We need the intermediate gear of a two-stage drive in a solar toy car, 18.4:1 overall.

Datum: the point where the vertical motor axis crosses this gear's horizontal axis. The gear turns on a fixed 1.5 mm steel pin between two chassis faces, 7.2 mm to either side. The motor pinion has 10 teeth, module 0.5, 20°, shifted by +0.4, 6.3 mm across the tips and 4.0 mm at the roots; its teeth begin 4.8 mm above the datum and run 5.5 mm up. The driven gear has 46 teeth, module 0.5, 20°, shifted by −0.4. Its axis is parallel at 13.5 mm, and its teeth lie 4.0 to 5.8 mm to the right. Its hub limits us to a radius of 10 mm.

The motor gives 0.52 mN m stalled and 1,030 rpm running free. Friction must be low, as the motor has little to spare, and the mesh must not drift apart. Make 100,000 a year.

The centre distance of 13.5 mm at module 0.5 makes 54 teeth in all, so 8 drive the 46. That stage gives 5.75, which leaves 3.2 for the first: 32 crown teeth against 10.

Both sets are moulded as one acetal piece, so nothing can slip between them. The crown teeth stand on a 1.2 mm disc between radii of 7.7 and 8.7 mm, inside the 10 mm limit. The small pinion is shifted by +0.4, to match its mate and reduce undercut, and its 5.5 mm of teeth cover the driven gear's face.

The motor pinion pushes the crown teeth away, toward the left-hand face. There the hub has only 0.05 mm of play, so the teeth stay in depth; the other end has 0.25 mm. The bore is 1.7 mm on the 1.5 mm pin, to run freely, with a lead-in at each end for the pin.

CAD program (FreeCAD, mm):

```python
"""Crown wheel. Crown wheel and second pinion in one. The motor's axis crosses it at z = 0. The gear's own axis, horizontal in the car, is drawn along Z, with +Z to the right."""

import FreeCAD as App
import Part
from FreeCAD import Vector
from math import acos, asin, cos, pi, radians, sin, sqrt, tan

DRAFT = 1.0
LEAD_IN = 0.3
RUNNING_PLAY = 0.2
LAY_GAP = 14.4
MODULE, PRESSURE_ANGLE, BACKLASH, SHIFT, ROOT_FILLET = 0.5, 20, 0.04, 0.4, 0.15
CROWN_TEETH = 32
LAY_TEETH = 8
CROWN_IN_R, CROWN_OUT_R, CROWN_TIP, CROWN_FACE, CROWN_T = 7.7, 8.7, 2.1, 3.3, 1.2
CROWN_TOOTH_IN, CROWN_TOOTH_OUT = (0.34, 0.88), (0.2, 1.3)  # thickness at tip and root
CROWN_HUB_D, LAY_ROOT_R, LAY_TIP_R, LAY_PINION_L = 4.2, 1.58, 2.65, 5.5
THRUST_PLAY, LAY_PLAY = 0.05, 0.25  # at the crown wheel's hub, which the teeth push against its boss, and at its pinion
LAYSHAFT_D = 1.5
LAY_LEAD_IN = 0.2


def lean(height, angle=DRAFT):
    """How far a drafted wall leans in over a height."""
    return abs(height) * tan(radians(angle))


def post(d, z, angle=DRAFT):
    """A drafted round post, d across at z[0] and narrowing toward z[1]."""
    height = z[1] - z[0]
    return Part.makeCone(d / 2, d / 2 - lean(height, angle), abs(height), Vector(0, 0, z[0]), Vector(0, 0, height))


def lead_in(d, z, way, size=LEAD_IN):
    """The chamfer at the mouth of a hole that opens toward way (1 up, -1 down)."""
    return post(d + 2 * size, (z, z - way * 1.5 * size), 45)


def polar(r, turn):
    """The point at radius r, turned from +X by an angle in radians."""
    return Vector(r * cos(turn), r * sin(turn), 0)


def spur_outline(teeth, shift, root_r, tip_r):
    """Involute teeth, the first one on +X."""
    pitch_r, angle = MODULE * teeth / 2, radians(PRESSURE_ANGLE)
    base_r = pitch_r * cos(angle)
    thick, start_r = MODULE * (pi / 2 + 2 * shift * tan(angle)) - BACKLASH, max(base_r, root_r)

    def flank(r):
        """Half the angle that the tooth spans at radius r."""
        pressure = acos(min(1, base_r / r))
        return thick / 2 / pitch_r + tan(angle) - angle - tan(pressure) + pressure

    wall, tip, mid_r = flank(start_r), flank(tip_r), (start_r + tip_r) / 2
    # the root fillet touches the radial wall at fillet_r and the root circle at the angle foot
    centre_r = root_r + ROOT_FILLET
    fillet_r = sqrt(centre_r ** 2 - ROOT_FILLET ** 2)
    foot = wall + asin(ROOT_FILLET / centre_r)
    gap = 2 * pi / teeth

    def side_edges(at, side):
        """One side of a tooth, from the root circle up to the tip."""
        lower, upper = polar(root_r, at + side * foot), polar(fillet_r, at + side * wall)
        start, top = polar(start_r, at + side * wall), polar(tip_r, at + side * tip)
        centre = polar(centre_r, at + side * foot)
        toward = (upper - centre) + (lower - centre)
        toward.normalize()
        return [
            Part.Arc(lower, centre + toward * ROOT_FILLET, upper).toShape(),
            Part.LineSegment(upper, start).toShape(),
            Part.Arc(start, polar(mid_r, at + side * flank(mid_r)), top).toShape(),
        ]

    edges = []
    for i in range(teeth):
        at = i * gap
        edges += side_edges(at, -1)
        edges.append(Part.LineSegment(polar(tip_r, at - tip), polar(tip_r, at + tip)).toShape())
        edges += reversed(side_edges(at, 1))
        edges.append(Part.Arc(polar(root_r, at + foot), polar(root_r, at + gap / 2), polar(root_r, at + gap - foot)).toShape())
    return Part.Face(Part.Wire(edges))


hub, end, bore = THRUST_PLAY - LAY_GAP / 2, LAY_GAP / 2 - LAY_PLAY, LAYSHAFT_D + RUNNING_PLAY

sections = []
for r, (tip, root) in ((CROWN_IN_R, CROWN_TOOTH_IN), (CROWN_OUT_R, CROWN_TOOTH_OUT)):
    sections.append(Part.makePolygon([
        Vector(r, -root / 2, -CROWN_FACE),
        Vector(r, root / 2, -CROWN_FACE),
        Vector(r, tip / 2, -CROWN_TIP),
        Vector(r, -tip / 2, -CROWN_TIP),
        Vector(r, -root / 2, -CROWN_FACE),
    ]))
tooth = Part.makeLoft(sections, True, True)

crown = post(2 * CROWN_OUT_R + 0.2, (-CROWN_FACE - CROWN_T, -CROWN_FACE))
parts = [tooth.rotated(Vector(0, 0, 0), Vector(0, 0, 1), (i + 0.5) * 360 / CROWN_TEETH) for i in range(CROWN_TEETH)]
parts.append(post(CROWN_HUB_D, (-CROWN_FACE - CROWN_T, hub)))
parts.append(post(2 * LAY_TIP_R + 0.2, (-CROWN_FACE, end - LAY_PINION_L)))
outline = spur_outline(LAY_TEETH, SHIFT, LAY_ROOT_R, LAY_TIP_R)
parts.append(outline.translated(Vector(0, 0, end - LAY_PINION_L)).extrude(Vector(0, 0, LAY_PINION_L)))
crown = crown.multiFuse(parts).removeSplitter()

crown = crown.cut(Part.makeCylinder(bore / 2, end - hub + 2, Vector(0, 0, hub - 1)))
crown = crown.cut(lead_in(bore, end, 1, size=LAY_LEAD_IN))
crown = crown.cut(lead_in(bore, hub, -1, size=LAY_LEAD_IN))

result = crown
Part.show(result)
```
